This part joins a motor's rotor cap to its two bearings and centres the propeller. Heights in mm from the motor's mounting face.

- Bearings: 15 bore, at 3 to 8 and 20 to 25. The shaft must slide out of them for service.
- Rotor cap: 16 bore from 25 to 36.5, its upper edge chamfered 0.3, then a recess of 17.8 diameter up to the propeller's face at 38.
- Propeller: centre hole of 10, hub at least 4 thick.
- Below, a retainer reaches up to 3.8 and must clamp the bearing rings without touching the shaft. Its three M3 screws, on a 10 circle, reach up to 8.6.
- Loads: 168 N axially, either way, and 3,000 N of clamping. The cap carries the torque.
- Outdoors, wet; 1,500 a year; light weight matters.

The bearings slide on and off, so the journal must be hard and true as well as rustproof. I turn it from 420 stainless, drill and tap it soft, then harden, grind and passivate it.

The journal is 14.99 mm for a sliding fit. Above it, a 16.04 mm seat presses into the cap, with a tapered lead-in and a relief under the flange so that the flange sits square.

A pulling propeller lifts the cap against that flange, 17.6 mm across and 1.4 mm thick. It sits 0.1 mm below the propeller's face. Clamping puts about 110 N/mm² under it, which a strong aluminium cap can bear.

The 10 mm pilot stands 2.8 mm above the propeller's face, enough to centre a hub. The lower end stops at 4.3, 0.5 mm short of the retainer, so the screws always close on the bearing rings.

An 8 mm hollow from the top saves about 10 g and leaves 3.5 mm of wall at the journal.

The model, in build123d:

```python
"""Shaft."""

from math import radians, tan
from build123d import *

PITCH = {3: 0.5, 4: 0.7}
EDGE = 0.3  # broken edges and lead-ins
BEARING_BORE = 15
BEARING_W = 5
LOWER_BEARING_Z, UPPER_BEARING_Z = 3, 20
UPPER_BEARING_TOP = UPPER_BEARING_Z + BEARING_W
JOURNAL_D = BEARING_BORE - 0.01  # g5: the rotor slides out for service
PROP_Z = 38
LAND_H = 0.5
HUB_Z = UPPER_BEARING_TOP + LAND_H
SEAT_D, SEAT_PRESS, LEAD_IN = 16, 0.04, 1.2  # in the rotor cap
FLANGE_D, FLANGE_Z, FLANGE_T = 17.6, PROP_Z - 1.5, 1.4  # takes the thrust from the rotor cap
PILOT_D, PILOT_TOP = 10, PROP_Z + 2.8  # centres the propeller
RELIEF_W, RELIEF_DEPTH = 1.1, 0.2
SHAFT_BORE, HOLLOW_D, HOLLOW_Z = 3.5, 8, 14
RETAINER_TOP = LOWER_BEARING_Z + 0.8
CLAMP_GAP = 0.5  # the shaft ends short of the retainer; tolerances take 0.44 of this at most
SHAFT_Z = RETAINER_TOP + CLAMP_GAP
END_THREAD = 3
END_CIRCLE = 10
END_SCREWS = 3
END_TAP_DEPTH = 6
END_DRILL_DEPTH = 8
UP = (Align.CENTER, Align.CENTER, Align.MIN)
DRILL_POINT = tan(radians(20))  # height of a carbide drill's point over its radius


def corners(sketch, *points):
    """The corners of a turned section that lie at these (r, z)."""
    return [sketch.vertices().sort_by_distance((r, z, 0))[0] for r, z in points]


journal_r, seat_r, flange_top = JOURNAL_D / 2, (SEAT_D + SEAT_PRESS) / 2, FLANGE_Z + FLANGE_T
relief_r, relief_z = SEAT_D / 2 - RELIEF_DEPTH, FLANGE_Z - RELIEF_W
with BuildPart() as shaft:
    with BuildSketch(Plane.XZ) as section:
        Polygon((SHAFT_BORE / 2, SHAFT_Z), (journal_r, SHAFT_Z), (journal_r, HUB_Z + EDGE), (seat_r, HUB_Z + EDGE + LEAD_IN),
                (seat_r, relief_z), (relief_r, relief_z), (relief_r, FLANGE_Z), (FLANGE_D / 2, FLANGE_Z),
                (FLANGE_D / 2, flange_top), (PILOT_D / 2, flange_top), (PILOT_D / 2, PILOT_TOP), (HOLLOW_D / 2, PILOT_TOP),
                (HOLLOW_D / 2, HOLLOW_Z), (SHAFT_BORE / 2, HOLLOW_Z - (HOLLOW_D - SHAFT_BORE) / 2 * DRILL_POINT), align=None)
        chamfer(corners(section, (journal_r, SHAFT_Z), (PILOT_D / 2, PILOT_TOP)), EDGE)
    revolve(axis=Axis.Z)
    core_r = (END_THREAD - PITCH[END_THREAD]) / 2
    with Locations((0, 0, SHAFT_Z)), PolarLocations(END_CIRCLE / 2, END_SCREWS):
        Cylinder(END_THREAD / 2, END_TAP_DEPTH, align=UP, mode=Mode.SUBTRACT)
        Cylinder(core_r, END_DRILL_DEPTH, align=UP, mode=Mode.SUBTRACT)

result = shaft.part
```
